The cutting deck of a robotic mower rises and falls through a round well in the floor, closed by a rubber bellows. Design what holds the bellows' upper flange down on the well's rim.

Dimensions in mm, from the well's axis and from the tops of the posts (height 0).
1. The flange covers radius 51 to 56. It is 1.2 thick, with its top at height 0 and a sealing bead 0.35 high at radius 54.5.
2. Eight posts stand at radius 62, the first at 22.5° and then every 45°. They take 3.5 mm thread-forming screws.
3. The motor cup, 78 across, slides through the middle.
4. At its lowest the deck's underside comes down to height 6.8, and the screw heads must stay below it. Its guide sleeves pass outside radius 70.
5. It must stay tight against damp and grass dust for years. 20,000 a year.

The seal needs even pressure all round from eight points about 47 mm apart, so stiffness in little height is the task. Glass-filled polypropylene stands damp and creeps less than the plain grade. Injection moulding gives lugs and rib in one straight pull.

A flat ring 3 mm thick reaches from radius 50 to 60 and covers the whole flange. Eight lugs reach out to 67, which leaves 3 mm to the sleeves.

The ring stops on the posts. Its underside is then level with the flange, and only the 0.35 mm bead is crushed, however hard the screws are driven.

An upright rib, about 2.5 mm thick, runs round near the bore and brings the height to 6 mm. It stiffens the ring between screws and stays 0.8 mm below the deck at its lowest.

CAD program (CadQuery, mm):

```python
"""Bellows ring."""

import math
import cadquery as cq

WALL = 3  # mouldings
FINE_DRAFT = 0.6  # ribs, bosses and bores
CLAMP_SCREW = (3.5, 13, 2.8, 7.5, 4)
WELL_R = 53
RING_SCREW_R = 62
RING_ANGLES = [22.5 + 45 * k for k in range(8)]
BELLOWS_R = (40.6, 51)


def lean(height, angle=FINE_DRAFT):
    return abs(height) * math.tan(math.radians(angle))


lugs = (
    cq.Workplane("XY")
    .polarArray(RING_SCREW_R - 2, RING_ANGLES[0], 360, len(RING_ANGLES))
    .slot2D(4 + 10, 10)
    .extrude(WALL)
)
bore = cq.Workplane("XY").circle(BELLOWS_R[1] - 1).extrude(WALL)
screw_holes = (
    cq.Workplane("XY")
    .polarArray(RING_SCREW_R, RING_ANGLES[0], 360, len(RING_ANGLES))
    .circle(CLAMP_SCREW[4] / 2)
    .extrude(WALL)
)

# drafted lip, from inside the flange up to z = 6
inner_r = BELLOWS_R[1] + 0.5
outer_r = BELLOWS_R[1] + 3
lip = (
    cq.Workplane("XZ")
    .polyline([
        (inner_r + lean(1), 1),
        (outer_r + lean(5), 1),
        (outer_r, 6),
        (inner_r + lean(6), 6),
    ])
    .close()
    .revolve(360, (0, 0, 0), (0, 1, 0))
)

ring = (
    cq.Workplane("XY")
    .circle(WELL_R + 7)
    .extrude(WALL)
    .union(lugs)
    .cut(bore)
    .cut(screw_holes)
    .union(lip)
)

result = ring
```
